- Closes the opening round a turning shaft in the side of a plastic housing, and hides its edge.
- Datum: the seat in the housing's side, square to the shaft; heights are outward.
- Housing: 44 mm hole in a 2.8 mm wall. The seat round it is 57.2 across and sunk 0.8 below the side.
- Shaft: 14.9 across, turning at up to 64 rpm; it must not touch.
- Crank: its hub turns 7.8 above the seat.
- Behind the wall, 6 mm is free.
- Fitted by hand from outside before the crank goes on, without tools or screws; it comes off only for service.
- Indoors, wiped daily; no load but a hand's push.
- 4,000 a year, two to a product.

It has to hold by itself in a plain hole, so it snaps in. Six tabs, 6 wide and 1 thick, pass through the 44 mm hole, and a bead on each stands 0.4 beyond the hole's edge. The bead sits 3.05 below the seat, which leaves 0.25 of play behind the 2.8 wall.

The tabs are short. Bending one by 0.4 over about 3.2 mm strains it by 1.5 x 1 x 0.4 / 3.2² = 6%. Polypropylene bears that for a few fittings; ABS would whiten or crack. It is injection moulded, with two slides for the groove behind the beads.

The disc is 56 across, so an even seam of 0.6 shows in the recess. It rises 4 mm, which leaves 3.8 to the crank. The bore of 20 clears the shaft by 2.5 all round. The face is about 2 mm thick inside the ring of tabs and 3.2 where they join it, and slopes down from there to a low rim, so a cloth doesn't catch.

The model, in CadQuery:

```python
"""Hub cover. Its rim lies on z = 0; the beads of its tabs snap behind the shell's wall."""

import math
import cadquery as cq


def tan(degrees):
    return math.tan(math.radians(degrees))


WALL = 2.8
HUB_HOLE = 44
COVER_D, COVER_H, COVER_BORE, COVER_BEAD, COVER_PLAY = 56, 4, 20, 0.4, 0.25
COVER_TABS, COVER_TAB_W, COVER_TAB_T, COVER_TAB_DRAFT, COVER_SKIRT = 6, 6, 1, 3, HUB_HOLE - 0.2  # its snap tabs


def lathe(*points):
    """Half a section (radius, z) with corners (x, y) or (x, y, radius), revolved about Z."""
    corners = [p[:2] for p in points]
    section = cq.Sketch().polygon(corners + corners[:1])
    for p in points:
        if len(p) > 2:
            corner = cq.selectors.NearestToPointSelector((p[0], p[1], 0))
            section = section.reset().vertices(corner).fillet(p[2])
    return cq.Workplane("XZ").placeSketch(section.reset()).revolve(360, (0, 0, 0), (0, 1, 0))


rim, bore, skirt = COVER_D / 2, COVER_BORE / 2, COVER_SKIRT / 2
bead, inner, tip = HUB_HOLE / 2 + COVER_BEAD, skirt - COVER_TAB_T, -WALL - 3
hook = lathe((inner, 0), (skirt, 0), (skirt, -WALL - COVER_PLAY), (bead, -WALL - COVER_PLAY), (bead, -WALL - 0.6), (skirt - 0.2, tip), (inner + 0.1, tip))

half = COVER_TAB_W / 2
lean = abs(tip) * tan(COVER_TAB_DRAFT)
block = (
    cq.Workplane("YZ", origin=(-rim, 0, 0))
    .polyline([(-half, 0), (half, 0), (half - lean, tip), (-half + lean, tip)])
    .close()
    .extrude(rim - bore)
)
tab = hook.intersect(block)

cover = lathe(
    (bore, COVER_H), (rim - 10, COVER_H, 30), (rim, 1.4, 1), (rim, 0), (inner, 0), (inner - 0.1, COVER_H - 2.8, 0.6), (rim - 11, COVER_H - 2), (bore, COVER_H - 2))
for i in range(COVER_TABS):
    cover = cover.union(tab.rotate((0, 0, 0), (0, 0, 1), i * 360 / COVER_TABS))

result = cover
```
